A soft gripper's bell-shaped vacuum chamber is open at the top and needs an airtight lid that carries the port. Heights are from the bell's rim, up positive.

Requirements:
- Bell: rim 40 mm outside, bore 36.6 mm down to -12 and wider below. Its wall is only 1.7 to 2.7 mm thick over the upper 10 mm and must stay round at 0.9 bar of vacuum.
- The bell's floor rises under vacuum. Stop it about 16 mm below the rim, with air still passing.
- A metal port insert sits on the axis from -6 to +3.5: hub 14 mm, flange 22 mm from -0.5 to +2, with eight 2 mm holes on an 18 mm circle.
- A stem with an M10 x 1 nose screws into the insert. Its 12 mm hexagonal shoulder always stops at +5.9, and the port must seal there.
- The lid is held by hand while the stem is tightened to 2 N m.
- Parts up to 60 °C nearby; 2,000 a year.

The lid has to seal at the stem and flex with a rubber bell, so it is silicone too, compression moulded round the primed insert. The bond holds the insert against the 2 N m: over the flange's two faces that is about 0.5 MPa of shear. The rubber in the flange's eight holes only helps; alone it would bear over 4 MPa and could tear.

A boss, 13.5 mm across, stands to +6.5. The stem's shoulder stops at +5.9, so it squeezes the 3 mm of rubber above the insert by 0.6 mm, a fifth. That seals the port and can't be overdone.

The lid is bonded in. A 36.5 mm pilot, 3 mm long, centres it in the 36.6 mm bore. Below that the spigot steps in to 35.6 mm, which leaves 0.5 mm all round for adhesive, down to where the bore widens at -12.

The spigot runs 16.5 mm down and is about 3 mm thick, so with the bell's wall it makes 5 to 6 mm that stays round. Its foot is the floor's stop, with four notches, 2 mm wide, for the air.

The model, in build123d:

```python
"""Crown.

Heights are from the gripper's fingertips, which puts the bell's rim at 52.5 (SEAM_Z); the insert's own are from its lower face.
The finished solid's origin is the insert's upper face, 3.5 above the rim.
"""

from build123d import *

HEIGHT = 59
TOP_D, TOP_ROUND = 40, 4.5
BOSS_D, BOSS_H, BOSS_ROUND, MOUTH_D = 13.5, 2, 0.4, 9
TOP_Z = HEIGHT - BOSS_H
SEAM_Z = TOP_Z - TOP_ROUND
CHAMBER_D, CHAMBER_ROUND = 36.6, 2
PORT_D = 10
CEILING_Z = 49.5
SPIGOT_L, SPIGOT_WALL, FOOT_ROUND = 16.5, 3.5, 1  # lap in the bell, which keeps its wall round; its foot stops the floor before the skirt can fold
NOTCHES, NOTCH_W = 4, 2  # in the foot: air passes while the floor lies on it
PILOT_L, BOND, GLUE_BED = 3, 0.05, 0.5  # the spigot's pilot centres it; below that, room for the adhesive
PORT_Z, INSERT_L, HUB_D = 56, 9.5, 14  # the insert's upper face is the crown's origin
FLANGE_D, FLANGE_T, FLANGE_Z = 22, 2.5, 5.5  # keeps the crown flat under vacuum, and is small enough to let it shrink in the mould
SEAT_BORE_D, RELIEF_D, RELIEF_L = 6, 10.2, 2  # the stem's nose is tightened on a flat seat at the foot of the thread
KEY_HOLES, KEY_D, KEY_PCD = 8, 2, 18  # the rubber locks through them
MOUTH_FLARE = 1  # the mouth widens onto the insert's face
BOSS_SQUEEZE = 0.6  # by the stem's shoulder, when its nose is on the seat: the port's seal, a fifth of the rubber over the insert
NOSE_L = 10
LEAD_IN = 0.3
SHOULDER_Z = HEIGHT - BOSS_SQUEEZE  # the axial stem is screwed into the port, as in use
INSERT_Z = PORT_Z - INSERT_L
SEAT_Z = SHOULDER_Z - NOSE_L - INSERT_Z  # from the insert's lower face


def nearest(vertices, x, y):
    return vertices.sort_by_distance((x, y, 0))[0]


def half_section(points):
    """A closed outline of (radius, z), to be revolved about z."""
    with BuildSketch(Plane.XZ) as section:
        with BuildLine():
            Polyline(*points, close=True)
        make_face()
    return section.sketch


def crown_section(held=0):
    """held: taken off the radius of rim and pilot, for the mould."""
    pilot_r, rim_r = CHAMBER_D / 2 - BOND - held, TOP_D / 2 - held
    bed_r, inside_r, foot = CHAMBER_D / 2 - GLUE_BED, CHAMBER_D / 2 - BOND - SPIGOT_WALL, SEAM_Z - SPIGOT_L
    with BuildSketch(Plane.XZ.shift_origin((0, 0, -PORT_Z))) as section:
        with BuildLine():
            Polyline(
                (rim_r, SEAM_Z), (pilot_r, SEAM_Z), (pilot_r, SEAM_Z - PILOT_L), (bed_r, SEAM_Z - PILOT_L - 2 * GLUE_BED), (bed_r, foot), (inside_r, foot), (inside_r, CEILING_Z),
                (HUB_D / 2, CEILING_Z), (HUB_D / 2, PORT_Z), (MOUTH_D / 2 + MOUTH_FLARE, PORT_Z), (MOUTH_D / 2, PORT_Z + MOUTH_FLARE), (MOUTH_D / 2, HEIGHT),
                (BOSS_D / 2, HEIGHT), (BOSS_D / 2, TOP_Z), (rim_r - TOP_ROUND, TOP_Z))
            RadiusArc((rim_r - TOP_ROUND, TOP_Z), (rim_r, SEAM_Z), TOP_ROUND)
        make_face()
        fillet(nearest(section.vertices(), inside_r, CEILING_Z), CHAMBER_ROUND)
        fillet([nearest(section.vertices(), *at) for at in ((MOUTH_D / 2, HEIGHT), (BOSS_D / 2, HEIGHT), (BOSS_D / 2, TOP_Z))], BOSS_ROUND)
        fillet([nearest(section.vertices(), r, foot) for r in (bed_r, inside_r)], FOOT_ROUND)
    return section.sketch


def crown_body(held=0):
    """The crown with the room of the insert's flange still filled."""
    with BuildPart() as crown:
        revolve(crown_section(held), axis=Axis.Z)
        with Locations((0, 0, SEAM_Z - SPIGOT_L - PORT_Z)), PolarLocations(CHAMBER_D / 2, NOTCHES, 180 / NOTCHES):
            Box(4 * SPIGOT_WALL, NOTCH_W, 2 * NOTCH_W, mode=Mode.SUBTRACT)
    return crown.part


def insert_outline():
    """(radius, z) of the insert, from the chamber's end to the port's."""
    hub, flange, top = HUB_D / 2, FLANGE_D / 2, FLANGE_Z + FLANGE_T
    return [(hub - LEAD_IN, 0), (hub, LEAD_IN), (hub, FLANGE_Z), (flange - LEAD_IN, FLANGE_Z), (flange, FLANGE_Z + LEAD_IN), (flange, top - LEAD_IN), (flange - LEAD_IN, top), (hub, top), (hub, INSERT_L)]


def make_port_insert():
    relief = SEAT_Z + RELIEF_L
    port = [(PORT_D / 2, INSERT_L), (PORT_D / 2, relief), (RELIEF_D / 2, relief), (RELIEF_D / 2, SEAT_Z), (SEAT_BORE_D / 2, SEAT_Z), (SEAT_BORE_D / 2, 0)]  # M10 x 1
    with BuildPart() as insert:
        revolve(half_section(insert_outline() + port), axis=Axis.Z)
        with PolarLocations(KEY_PCD / 2, KEY_HOLES):
            Hole(KEY_D / 2)
    return insert.part


body, insert = crown_body(), make_port_insert()
with BuildPart() as crown:
    add(body)
    with Locations((0, 0, -INSERT_L)):
        add(insert, mode=Mode.SUBTRACT)

result = crown.part
```
